A robot's shoulder gearbox sits in an iron housing whose bore stays open on the motor side until the arm is bolted on. This part then closes the bore and carries the motor. 400 a year.

Datum: the housing's outer face and the bore's axis, which lies level.
- Housing: bore 316.08 mm, with a 30° lead-in at its mouth, 318 mm across and 1.7 mm deep; face 376 mm across, eight M10 threads on a 348 mm circle, the first 22.5° from horizontal.
- Gears turn from 40 mm inside the face.
- Motor: 27 kg, 330 mm long, 192 mm square. Spigot 180 mm, 5 mm long; four M12 screws on a 215 mm circle at 45°. It brings its own face seal.
- The motor's face may stand 20 to 30 mm out; its gear is cut to suit.
- Motor torque up to 90 N m.
- Gear oil inside must not leak. It is filled and drained here through M16 × 1.5 plugs.
- Ambient 0 to 55 °C, salt dust.

The flange has to centre the motor on the gearbox, seal oil and come off again. The loads are small: the motor's weight makes 27 × 9.81 × 0.165 = 44 N m. So I use A356, sand cast as a plain ring and turned all over where it fits.

A 315.96 mm spigot, 10 mm long, centres it in the housing, and a 180.08 mm bore takes the motor. The O-ring lies in a groove on the spigot with its root at 311 mm. That leaves 2.54 mm for a 3 mm cord, a squeeze of 15 %.

The flange is 24 mm thick and 374 mm across, which covers the screw heads. Behind the motor's threads the spigot adds 10 mm, so the M12 holes stay blind, with 3.5 mm of metal between drill point and oil.

The two oil holes stand 132 mm above and below the axis. There the plugs clear the motor's body, and the lower one lets most of the oil out.

CAD program (OpenSCAD, mm):

```openscad
// Motor flange. z = 0 is the housing's outer face; z runs along the bore's level axis toward the motor, and y is upright.

$fn = 96;
FN_LARGE = 360;  // for the turned faces
eps = 0.01;

PILOT_PLAY = 0.04;  // under size of a pilot
SEAT_PLAY = 0.08;   // over size of its seat, which outlasts the scatter of milling
LEAD_IN = 0.5;
CLEAR = 11;         // clearance hole of an M10 screw

REDUCER_BODY = 316;
MOTOR_PILOT = 180;  // IEC 60072 flange FF215
MOTOR_CIRCLE = 215;
MOTOR_SCREW = 12;
MOTOR_PITCH = 1.75;

SEAL_GROOVE = 4;
MOTOR_FLANGE_OD = 374;
MOTOR_FLANGE_THICK = 24;
MOTOR_FLANGE_SPIGOT = 10;

MOTOR_SEAT = (MOTOR_PILOT + SEAT_PLAY) / 2;
FLANGE_SEAL = -4.5;
FLANGE_SEAL_ROOT = 311;  // for an O-ring 311 x 3

MOTOR_FLANGE = [
    [MOTOR_SEAT, -MOTOR_FLANGE_SPIGOT],
    [REDUCER_BODY / 2 - 1, -MOTOR_FLANGE_SPIGOT],
    [(REDUCER_BODY - PILOT_PLAY) / 2, 1 - MOTOR_FLANGE_SPIGOT],
    [(REDUCER_BODY - PILOT_PLAY) / 2, 0],
    [MOTOR_FLANGE_OD / 2, 0],
    [MOTOR_FLANGE_OD / 2, MOTOR_FLANGE_THICK - 2],
    [MOTOR_FLANGE_OD / 2 - 2, MOTOR_FLANGE_THICK],
    [MOTOR_SEAT + LEAD_IN, MOTOR_FLANGE_THICK],
    [MOTOR_SEAT, MOTOR_FLANGE_THICK - LEAD_IN]
];

module circle_of(count, radius, start = 0) {
    for (k = [0 : count - 1])
        rotate([0, 0, start + 360 * k / count])
            translate([radius, 0, 0])
                children();
}

// Corners (radius, z), revolved about z.
module turned(profile) {
    rotate_extrude($fn = FN_LARGE)
        polygon(profile);
}

module groove(d, root, start, width) {
    turned([
        [root / 2, start],
        [d / 2 + eps, start],
        [d / 2 + eps, start + width],
        [root / 2, start + width]
    ]);
}

// A hole down from z = 0, with the point that the drill leaves.
module drill(d, depth) {
    mirror([0, 0, 1])
        rotate_extrude()
            polygon([[0, -3], [d / 2, -3], [d / 2, depth], [0, depth + 0.3 * d]]);
}

// A tapped hole down from z = 0, at the thread's major diameter, and the deeper drill that opens it.
module tap(d, depth, pitch) {
    pilot = round((d - pitch + 0.001) * 10) / 10;
    pilot_depth = depth + 2.5 * pitch;
    mirror([0, 0, 1])
        rotate_extrude()
            polygon([
                [0, -3], [d / 2, -3], [d / 2, depth],
                [pilot / 2, depth], [pilot / 2, pilot_depth],
                [0, pilot_depth + 0.3 * pilot]
            ]);
}

difference() {
    turned(MOTOR_FLANGE);
    groove(REDUCER_BODY, FLANGE_SEAL_ROOT, FLANGE_SEAL - SEAL_GROOVE / 2, SEAL_GROOVE);

    translate([0, 0, MOTOR_FLANGE_THICK]) {
        // screw
        circle_of(8, 174, 22.5)
            drill(CLEAR, MOTOR_FLANGE_THICK + 1);
        // motor
        circle_of(4, MOTOR_CIRCLE / 2, 45)
            tap(MOTOR_SCREW, 23, MOTOR_PITCH);
        // oil
        circle_of(2, 132, 90)
            tap(16, MOTOR_FLANGE_THICK + MOTOR_FLANGE_SPIGOT + 4, 1.5);
    }
}
```
